The last gear in a window cleaning robot's disc drive turns the disc's shaft. It runs in grease, in a closed case.

What it has to meet:
- Pinion: steel, 12 teeth, module 1, 20° pressure angle, profile shifted by +0.3; centres 26 mm apart.
- Reduction: 3.33 to 1.
- Shaft: 8 mm, with two flats 5.5 mm apart. The gear stands on a 10 mm collar, and a clip of 11 mm outside diameter sits 8.15 mm above that.
- The case leaves a radius of 21.2 mm round the shaft.
- Torque on the shaft: 1.1 N m in wiping, 2.7 N m at stall, both directions, at 70 rpm.
- It should run quietly and be light.
- Yearly need: 100,000.

A ratio of 3.33 on 12 teeth means 40 teeth. The standard centre distance for these is already 26 mm, so the pinion's +0.3 shift is balanced by -0.3 here. The tips then reach 20.7 mm and clear the case by 0.5 mm.

At stall the teeth carry 2.7 / 0.020 = 135 N. Over the 8 mm face that is about 50 MPa at the roots, and only about 20 MPa in wiping. With rounded roots, glass-filled nylon bears this, is light, and comes from the mould with its teeth finished. If the flanks met the root circle in sharp corners, the stress there would be well above these figures and reversing loads would start cracks. So the tooth roots have a radius of 0.3 mm. It ends 18.75 mm from the gear's axis, and the pinion touches the flanks only down to 19.3 mm.

The body is cut back to even walls: a 2.4 mm rim under the teeth, a 2.2 mm web at mid-height and a 13 mm hub. The corners where the web meets hub and rim have a radius of 0.9 mm, because sharp ones would weaken the moulding. The hub keeps the full 8 mm height, because its flats take the whole torque. The bore has 0.12 mm of play and a 0.4 mm lead-in at both ends.

CAD program (FreeCAD, mm):

```python
"""Output gear."""

import math

import FreeCAD as App
import Part
from FreeCAD import Vector

SPUR_M = 1
GEAR_TEETH = 40
SHIFT = 0.3
SPUR_FACE = 8
BACKLASH = 0.08
FLAT_PLAY = 0.12
LEAD_IN = 0.4
SHAFT_D = 8
SHAFT_FLATS = 5.5
TOOTH_R = 0.3  # at the roots of the teeth
ROOT_R = 0.9  # where the web meets hub and rim


def polar(r, angle):
    return Vector(r * math.cos(math.radians(angle)), r * math.sin(math.radians(angle)), 0)


def arc(a, b, c):
    return Part.Arc(a, b, c).toShape()


def spline(points):
    curve = Part.BSplineCurve()
    curve.interpolate(points)
    return curve.toShape()


def profile(*points):
    """A section (r, z) to revolve; a third number rounds that corner."""
    corners = [Vector(p[0], 0, p[1]) for p in points]
    path = []
    for i, p in enumerate(points):
        corner = corners[i]
        if len(p) == 2:
            path.append([corner])
            continue
        radius = p[2]
        before = (corners[i - 1] - corner).normalize()
        after = (corners[(i + 1) % len(corners)] - corner).normalize()
        half = before.getAngle(after) / 2
        middle = (before + after).normalize()
        reach = radius / math.tan(half)
        path.append([
            corner + before * reach,
            corner + middle * (radius / math.sin(half) - radius),
            corner + after * reach,
        ])
    edges = []
    for i, part in enumerate(path):
        edges.append(Part.LineSegment(path[i - 1][-1], part[0]).toShape())
        if len(part) == 3:
            edges.append(arc(*part))
    return Part.Face(Part.Wire(edges))


def flats(d, across):
    r, y = d / 2, across / 2
    x = math.sqrt(r**2 - y**2)
    return Part.Face(Part.Wire([
        arc(Vector(x, -y, 0), Vector(r, 0, 0), Vector(x, y, 0)),
        Part.LineSegment(Vector(x, y, 0), Vector(-x, y, 0)).toShape(),
        arc(Vector(-x, y, 0), Vector(-r, 0, 0), Vector(-x, -y, 0)),
        Part.LineSegment(Vector(-x, -y, 0), Vector(x, -y, 0)).toShape(),
    ]))


def teeth(module, count, shift=0.0, backlash=BACKLASH):
    """Involute teeth of 20 degrees, one of them on +x."""
    pitch, pressure = module * count / 2, math.radians(20)
    base, tip, root = pitch * math.cos(pressure), pitch + module * (1 + shift), pitch - module * (1.25 - shift)
    involute = lambda r: math.tan(math.acos(base / r)) - math.acos(base / r)
    half = (math.pi * module / 2 + 2 * shift * module * math.tan(pressure) - backlash) / (2 * pitch) + involute(pitch)
    start = max(base, root + 0.2 * module)
    # each root is rounded from the foot of the flank to the root circle
    centre = root + TOOTH_R
    foot = (centre**2 - TOOTH_R**2) ** 0.5
    lag = lambda r: math.acos((r**2 + foot**2) / (2 * r * centre))
    bend = [(r, math.degrees(half - involute(start) + lag(foot) - lag(r))) for r in (foot, (foot + root) / 2)]
    bend.append((root, math.degrees(half - involute(start) + lag(foot))))
    flank = bend[:1]
    flank += [(r, math.degrees(half - involute(r))) for r in (start + (tip - start) * k / 4 for k in range(5))]
    edges = []
    for a in (360 * k / count for k in range(count)):
        rise, fall = [polar(r, a - t) for r, t in flank], [polar(r, a + t) for r, t in flank[::-1]]
        edges += [
            arc(*(polar(r, a - t) for r, t in bend[::-1])),
            spline(rise),
            arc(rise[-1], polar(tip, a), fall[0]),
            spline(fall),
            arc(*(polar(r, a + t) for r, t in bend)),
            arc(polar(root, a + bend[-1][1]), polar(root, a + 180 / count), polar(root, a + 360 / count - bend[-1][1])),
        ]
    return Part.Face(Part.Wire(edges))


rim = SPUR_M * (GEAR_TEETH / 2 - 1.25 - SHIFT) - 2.4
hub, web = 6.5, 2.2
gear = teeth(SPUR_M, GEAR_TEETH, -SHIFT).extrude(Vector(0, 0, SPUR_FACE))
for z0, z1 in (((SPUR_FACE - web) / 2, -1), ((SPUR_FACE + web) / 2, SPUR_FACE + 1)):
    section = profile((hub + 0.1, z0, ROOT_R), (rim - 0.1, z0, ROOT_R), (rim, z1), (hub, z1))
    gear = gear.cut(section.revolve(Vector(0, 0, 0), Vector(0, 0, 1), 360))
gear = gear.cut(flats(SHAFT_D + FLAT_PLAY, SHAFT_FLATS + FLAT_PLAY).extrude(Vector(0, 0, SPUR_FACE)))
mouths = [
    e for e in gear.Edges
    if e.BoundBox.ZLength < 0.01 and all(math.hypot(v.X, v.Y) < hub - 1 for v in e.Vertexes)
]
gear = gear.makeChamfer(LEAD_IN, mouths)

result = gear
Part.show(result)
```
